On a bench screen printing press the screen arm turns between two upright cheeks, and this is the left one, needed 8,000 times a year. Measured from the pivot, it lies against the side of a beam whose top is 68 mm below and whose underside is 98 mm below, held by two M8 bolts 83 mm below and 25 mm to the front and rear; at the pivot an M10 bolt clamps it against the end of a 14 mm sleeve, with a 28 mm washer bearing on its inner face. The arm pushes it rearward at the pivot with 264 N, and it must not give sideways, as the hinge is allowed less than 0.5 mm of side play; it is used indoors and wiped with a damp cloth.

A flat cheek is strong along the beam but would fold sideways just above it. I stamp it from 2.5 mm DC01, soft enough for embossing, and press an upright rib 58 mm long, 11 mm wide and 2.5 mm high to the outside. The rib runs from 21 to 79 mm below the pivot, so it crosses the beam's top edge, where the fold would start. It also ends 7 mm short of the 28 mm washer, which keeps a flat seat.

The neck is 35 mm wide. Where it spreads, 11 mm above the beam, it carries 264 N x 57 mm = 15 N m, which is less than 30 MPa. The foot is 92 mm long and reaches down to the beam's underside.

The holes are close, 8.4 mm for the M8 bolts and 10.2 mm for the pivot, because they help to set where the arm turns.

The part in FreeCAD (millimetres):

```python
"""Left cheek."""

import FreeCAD as App
import Part
from FreeCAD import Vector
import math

SHEET = 2.5
RIB_H = 2.5
SIDES = (-1, 1)
BEAM = (60, 30, 2.5)
BEAM_Z = 187
BEAM_TOP = BEAM_Z + BEAM[1] / 2
BEAM_BOTTOM = BEAM_Z - BEAM[1] / 2
PIVOT_Z = 270
PIVOT_HOLE = 10.2
CHEEK_W, CHEEK_TOP, CHEEK_FRONT, CHEEK_REAR, CHEEK_BOLTS = 35, 13, 35, 57, 50
CHEEK_HOLE = 8.4  # close holes in cheeks and beam place the pivot
CHEEK_RIB_L, CHEEK_RIB_W, CHEEK_RIB_Y = 58, 11, -50
CHEEK_HOLES = [(s * CHEEK_BOLTS / 2, BEAM_Z - PIVOT_Z) for s in SIDES]


def cheek_outline(side):
    """About the pivot; the foot runs back along the beam."""
    top, bottom, half = BEAM_TOP - PIVOT_Z, BEAM_BOTTOM - PIVOT_Z, CHEEK_W / 2
    corners = [(-CHEEK_FRONT, bottom, 3), (CHEEK_REAR, bottom, 2), (CHEEK_REAR, top, 2), (half, top, 6), (half, -20, 40),
               (10.5, CHEEK_TOP, 12.5), (-10.5, CHEEK_TOP, 12.5), (-half, -20, 40), (-half, -57, 20), (-CHEEK_FRONT, -73, 15)]
    return [(side * x, y, r) for x, y, r in corners]


def outline(corners):
    points = [Vector(x, y, 0) for x, y, r in corners]
    arcs = []
    for i, (x, y, r) in enumerate(corners):
        p = points[i]
        to_prev = (points[i - 1] - p).normalize()
        to_next = (points[(i + 1) % len(points)] - p).normalize()
        half_angle = to_prev.getAngle(to_next) / 2
        setback = r / math.tan(half_angle)
        middle = p + (to_prev + to_next).normalize() * (r / math.sin(half_angle) - r)
        arcs.append((p + to_prev * setback, middle, p + to_next * setback))
    edges = []
    for i, (start, middle, end) in enumerate(arcs):
        edges.append(Part.Arc(start, middle, end).toShape())
        edges.append(Part.LineSegment(end, arcs[(i + 1) % len(arcs)][0]).toShape())
    return Part.Face(Part.Wire(edges))


def blank(corners, thickness, holes, d):
    plate = outline(corners).extrude(Vector(0, 0, thickness))
    for x, y in holes:
        plate = plate.cut(Part.makeCylinder(d / 2, thickness, Vector(x, y, 0)))
    return plate


def bump(length, width, height):
    """An emboss along y with 45 degree walls and round ends, standing on z = 0."""
    r = width / 2
    y = length / 2 - r
    section = Part.makePolygon([Vector(-r, -y, 0), Vector(r, -y, 0), Vector(r - height, -y, height),
                                Vector(height - r, -y, height), Vector(-r, -y, 0)])
    middle = Part.Face(section).extrude(Vector(0, 2 * y, 0))
    end = Part.makeCone(r, r - height, height, Vector(0, y, 0), Vector(0, 0, 1), 180)
    other_end = end.rotated(Vector(0, 0, 0), Vector(0, 0, 1), 180)
    return middle.multiFuse([end, other_end]).removeSplitter()


side = -1

rib = bump(CHEEK_RIB_L, CHEEK_RIB_W, RIB_H).translated(Vector(0, CHEEK_RIB_Y, 0))
cheek = blank(cheek_outline(side), SHEET, CHEEK_HOLES, CHEEK_HOLE)
cheek = cheek.cut(Part.makeCylinder(PIVOT_HOLE / 2, SHEET))
cheek = cheek.fuse(rib.translated(Vector(0, 0, SHEET))).removeSplitter()
cheek = cheek.cut(rib).removeSplitter()

result = cheek
Part.show(result)
```
